This is the right side frame of a 95 kg draw-out circuit breaker. It joins the back plate to the running gear. Measure forward and up from the rear rail pin (12 mm shank), and sideways from the breaker's middle.

- Back plate: its 3 mm rim ends 39 mm behind the pin, outer face at 207 mm.
- Racking bush: 25 mm, 161 forward, 10 below. Its cam turns outside the frame, from 208.5 mm outwards.
- Front leg: two M8 studs, 266 forward, 91 and 125 up.
- Opening spring's M10 pin: 316 forward, 208 up. It pulls 415 N, 17 mm inside the outer face.
- Side barrier: lies 233 up, on two M5 screws 34 and 134 forward, at 191.5 mm.
- Lifting hooks: 26 and 90 forward, 198 up, 95 x 9.81 / 4 = 233 N each.

Moving arms inside reach 177 mm. We need 1,000 a year, for indoor switchgear.

The racking cam turns only 1.5 mm outside this frame, so the outer face has to be flat and every flange turns inwards. The flanges are 22 mm deep and end at 185 mm, 8 mm short of the moving arms.

I draw it from 3 mm DC01, which forms well, and trim it afterwards. Drawing closes the corner between the top and front flanges, where folding would leave it open. The spring pin sits beside that corner, and its 415 N act 17 mm inside the outer face and try to bend the sheet, so the stiffness is needed there. At 1,000 a year the die is worth having.

The web reaches down round the racking bush and leaves about 12 mm of metal about its hole, which is reamed after drawing. A short flange at the foot stiffens the web under the rail pin. The rear edge butts against the back plate's rim for welding.

Two 33 x 18 mm windows take the lifting hooks. Two 7 mm holes in the top flange locate weld nuts for the barrier.

The part in build123d (millimetres):

```python
"""Right side frame. The rear rail pin stands at y = 61, z = 97; y runs forward and z up, and x = 0 is the breaker's middle, with this frame toward -x."""

import math
from build123d import *

HALF_W = 207
RIM = 22
SHEET = 3
DRAW_R = 9
SIDE_FRONT, SIDE_TOP, SIDE_SILL, SIDE_FOOT, SIDE_FLANGE_X = 398, 330, 173, 41, 185
RAIL_PIN = (61, 97)
ANCHOR_PIN = (377, 305)
WELD_NUT_HOLE = 7  # takes the collar of a DIN 929 M5 weld nut
EDGE_BREAK = 0.3  # brushed onto the cut edges of the plates that are too long to tumble
BARRIER_SCREWS = ((191.5, 95), (191.5, 195))
RACK = (222, 87)
RACK_SEAT = 25
O = (0, 0)
CUT, KEEP = Mode.SUBTRACT, Mode.INTERSECT


def outline(*corners):
    """A face through corners (u, v) or (u, v, radius)."""
    points, runs, edges = [Vector(c[0], c[1]) for c in corners], [], []
    for k, (corner, at) in enumerate(zip(corners, points)):
        if len(corner) > 2 and corner[2]:
            back, on = (points[k - 1] - at).normalized(), (points[(k + 1) % len(points)] - at).normalized()
            half = math.radians(back.get_angle(on)) / 2
            reach, crown = corner[2] / math.tan(half), corner[2] / math.sin(half) - corner[2]
            runs.append((at + back * reach, at + (back + on).normalized() * crown, at + on * reach))
        else:
            runs.append((at,))
    if sum(a.cross(b).Z for a, b in zip(points, points[1:] + points[:1])) < 0:
        runs = [run[::-1] for run in runs[::-1]]
    for run, following in zip(runs, runs[1:] + runs[:1]):
        if len(run) == 3:
            edges.append(Edge.make_three_point_arc(*run))
        if (following[0] - run[-1]).length > 1e-6:
            edges.append(Edge.make_line(run[-1], following[0]))
    return Face(Wire(edges))


def rect(u0, u1, v0, v1, radius=0):
    return outline((u0, v0, radius), (u1, v0, radius), (u1, v1, radius), (u0, v1, radius))


def disc(d, centre=O):
    return Face(Wire.make_circle(d / 2, Plane(origin=centre)))


def discs(d, centres):
    return [disc(d, centre) for centre in centres]


def along_x(x0, x1, *sketches, mode=Mode.ADD, draft=0):
    """Extrudes sketches in (y, z) from x0 to x1."""
    return extrude([Plane.YZ.offset(x0) * s for s in sketches], x1 - x0, taper=draft, mode=mode)


def along_z(z0, z1, *sketches, mode=Mode.ADD, draft=0):
    """Extrudes sketches in (x, y) from z0 to z1."""
    return extrude([Plane.XY.offset(z0) * s for s in sketches], z1 - z0, taper=draft, mode=mode)


def cut_edges(sheet):
    """The edges at which a sheet's two sides end."""
    meeting = {}
    for face in sheet.faces():
        for edge in face.edges():
            meeting.setdefault(edge, []).append(face)
    skin, cut = list(sheet.faces().sort_by(SortBy.AREA)[-2:]), []
    for face in skin:
        for edge in face.edges():
            first, second = (f.normal_at(edge @ 0.5) for f in meeting[edge])
            if first.dot(second) > 0.999:
                skin += [f for f in meeting[edge] if f not in skin]
            else:
                cut.append(edge)
    return cut


def side_frame_body(wall):
    """The drawn frame's outside before it is trimmed, or the room inside its wall."""
    with BuildPart(mode=Mode.PRIVATE) as body:
        along_x(SIDE_FLANGE_X, HALF_W - wall, rect(wall, SIDE_FRONT - wall, SIDE_FOOT + wall, SIDE_TOP - wall, 16 - wall))
        fillet(body.faces().sort_by(Axis.X)[-1].edges(), DRAW_R - wall)
    return body.part


def side_frame(flange_screws, brushed):
    wall, edge = HALF_W - SHEET, SIDE_FOOT + DRAW_R + 1
    outside, inside = side_frame_body(0), side_frame_body(SHEET)
    with BuildPart() as part:
        add(outside)
        add(inside, mode=CUT)
        trim = outline((RIM, edge), (28, edge, 3), (28, SIDE_FOOT - 1), (85, SIDE_FOOT - 1), (85, edge, 3), (106, 55, 10), (139, 55, 10), (160, 62, 10), (RACK[0] + 25, 62, 24), (RACK[0] + 25, 106, 20),
                       (158, 148, 4), (158, SIDE_SILL, 4), (SIDE_FRONT + 1, SIDE_SILL), (SIDE_FRONT + 1, SIDE_TOP + 1), (RIM, SIDE_TOP + 1, 16))
        along_x(SIDE_FLANGE_X, HALF_W, trim, mode=KEEP)
        windows = rect(366, 383, 235, 264, 3), rect(231, 295, 185, 209, 4), rect(135, 168, 286, 304, 3), rect(71, 104, 286, 304, 3), rect(88, 115, 205, 251, 5)
        along_x(wall, HALF_W, *windows, *discs(18, [(191, 308), (163, 237)]), *discs(7, [(367, 197), (51, 197)]), disc(5, (120, 78)), mode=CUT)
        along_x(wall, HALF_W, disc(12.5, RAIL_PIN), disc(10.2, ANCHOR_PIN), mode=CUT)
        if brushed:  # all but the rear end, which is welded to the back plate
            chamfer([e for e in cut_edges(part.part) if e.center().Y > RIM + (16 if e.center().Z > SIDE_TOP - 16 else 0.1)], EDGE_BREAK)
        along_x(wall, HALF_W, disc(RACK_SEAT, RACK), mode=CUT)
        along_z(SIDE_TOP - SHEET, SIDE_TOP, *discs(WELD_NUT_HOLE, flange_screws), mode=CUT)
    return part.part


brushed = True
piece = side_frame(BARRIER_SCREWS, brushed)

with BuildPart() as part:
    add(piece)
    mirror(about=Plane.YZ, mode=Mode.REPLACE)

result = part.part
```
